Radio-frequency power, about 22 A at 13.56 MHz, has to pass through the wall of a vacuum chamber. Your part is the conductor in the middle of the feedthrough.

Measure along its axis from the wall's outer face, outward positive. A plastic insulator surrounds it from -50 to +12, with a 12.2 mm bore. In the insulator's outer face, at +12, an O-ring lies in a groove from 16 to 24 mm diameter; your part must close on it. Inside the chamber a bar's face lies at -55, with a 1 mm shim, 12 mm across, against it; an M6 screw comes through both and reaches 7 mm further. Outside, a flat strap lies at +40, held by an M6 screw that reaches 8 mm in.

An earthed ring with a 46 mm bore surrounds the axis from +12 to +17; keep 8 mm from it. The inner end sees oxygen plasma. Sixty a year.

The inner screw can do two jobs: make contact with the bar and pull the rod inward onto its seal. So the rod gets a collar that lands on the insulator at +12. The collar is 28 mm across, 2 mm beyond the O-ring groove all round, and leaves 9 mm to the earthed ring. Its outer edge is rounded to 2 mm against arcing.

The shank is 12 mm in the 12.2 mm bore and ends at -54, on the shim. Outside the collar the rod is 16 mm thick up to +40, which gives the strap a broader contact face.

Both ends are tapped M6, 11 mm deep. The metal between the two blind holes stays solid, so no leak can run through the middle.

The current keeps to a skin of about 0.03 mm, so 6061 carries it as well as needed, and it stands up to the plasma. The whole part is round and is turned from bar; the collar's seal face is cut with the long shank, so the two run true.

The part in build123d (millimetres):

```python
"""Feed rod."""

import math
from build123d import *

WALL = 25
STANDOFF_L = 30
FEED_FLANGE_T = 12
FEED_OUT = 40
FEED_TAP = 11
FEED_SHIM = 1  # DIN 988, picked to suit the wall's thickness, so that the live bar draws the rod's collar home on the insulator
THREAD_PITCH = {3: 0.5, 4: 0.7, 5: 0.8, 6: 1, 8: 1.25, 10: 1.5, 12: 1.75}
CUT = Mode.SUBTRACT


def across(axis, level):
    return {"X": Plane.YZ.offset(level), "Y": Plane.XZ.offset(-level), "Z": Plane.XY.offset(level)}[axis]


def prism(sketch, axis, start, end, mode=Mode.ADD):
    extrude(across(axis, min(start, end)) * sketch, amount=abs(end - start), dir=getattr(Axis, axis).direction, mode=mode)


def circles(d, *places):
    with BuildSketch() as sketch:
        with Locations(*(places or [(0, 0)])):
            Circle(d / 2)
    return sketch.sketch


def outline(*corners):
    """A polygon; a third number rounds that corner."""
    with BuildSketch() as sketch:
        Polygon(*[c[:2] for c in corners], align=None)
        for u, v, radius in (c for c in corners if len(c) == 3):
            fillet(sketch.vertices().sort_by_distance((u, v, 0))[0], radius)
    return sketch.sketch


def bore(d, axis, start, end, *places):
    prism(circles(d, *places), axis, start, end, CUT)


def core_hole(d, pitch=None):
    return round(d - (pitch or THREAD_PITCH[d]) + 0.01, 1)


def tap(d, axis, start, end, *places):
    """Blind threads; the core holes go two pitches deeper."""
    bore(d, axis, start, end, *places)
    bore(core_hole(d), axis, start, end + math.copysign(2 * THREAD_PITCH[d], end - start), *places)


def turned(*profile, mode=Mode.ADD):
    """A closed (r, z) profile revolved about z."""
    revolve(Plane.XZ * outline(*profile), Axis.Z, mode=mode)


inner, collar = FEED_SHIM - WALL - STANDOFF_L, FEED_FLANGE_T
with BuildPart() as feed:
    turned((0, inner), (6, inner), (6, collar), (14, collar), (14, collar + 6, 2), (8, collar + 6), (8, FEED_OUT), (0, FEED_OUT))
    tap(6, "Z", inner, inner + FEED_TAP)
    tap(6, "Z", FEED_OUT, FEED_OUT - FEED_TAP)

result = feed.part
```
